- Shell of the drums that a weigh belt runs round; driven and idle drum use the same shell.
- The drums ride on the load cell, so their mass is dead load and any unbalance disturbs the reading.
- Datum: middle of the drum's axis.
- Belt: 450 wide, centred, flat underside. It must run on a 66 mm diameter and keep to the middle by itself.
- Journals: a plug of 61.58 diameter and 12 long is pressed into each end, flush at ±230. Bearings are centred at ±238.5.
- Conveyor side plates stand at ±234.
- Turns at 187 rpm; the driven one passes on 3.85 N m.
- Worst load: a person leaning on the belt's end, 1000 N at mid-length.
- Dry hall, daily damp wiping.
- 400 a year.

A flat belt climbs toward the larger diameter, so the drum steers it by shape. The middle 230 mm is parallel at 66, and each end tapers over 115 mm to 65.2.

The shell is 6061-T6 tube with a 60 bore. At 0.70 kg it weighs about a third of the same shell in steel, and two of them sit on the cell. The 3 mm wall is ample: 1000 N in the middle of a 477 span makes 119 N m, and on 8950 mm³ that is 13 MPa.

The taper is turned against the tailstock. Both ends are then bored in a collet, 61.5 by 12 deep, which gives the journals 0.08 mm of press and a clean shoulder to stop on.

At 460 long it shows 5 mm either side of the belt and keeps 4 mm from the side plates. It is anodised against damp and belt wear, then balanced, because it turns on the scale itself.

The model, in build123d:

```python
"""Drum tube."""

from functools import cache
from build123d import *

DRUM_D = 66
DRUM_L = 460
DRUM_BORE, DRUM_SEAT, DRUM_SEAT_L, CROWN, CROWN_L, DRUM_BREAK = 60, 61.5, 12, 0.4, 115, 0.3


def turned(*points):
    """A half section of (radius, height), to revolve about z."""
    with BuildSketch(Plane.XZ) as half:
        Polygon(*points, align=None)
    return half.sketch


@cache
def make_drum_tube():
    """Crowned: both ends taper, so that the belt keeps to the middle."""
    end, r = DRUM_L / 2, DRUM_SEAT / 2
    half = [(DRUM_D / 2, end - CROWN_L), (DRUM_D / 2 - CROWN, end - DRUM_BREAK), (DRUM_D / 2 - CROWN - DRUM_BREAK, end),
            (r + 0.3, end), (r, end - 1), (r, end - DRUM_SEAT_L), (DRUM_BORE / 2, end - DRUM_SEAT_L)]
    with BuildPart() as tube:
        revolve(turned(*half, *[(x, -z) for x, z in half[::-1]]), Axis.Z)
    return tube.part


result = make_drum_tube()
```
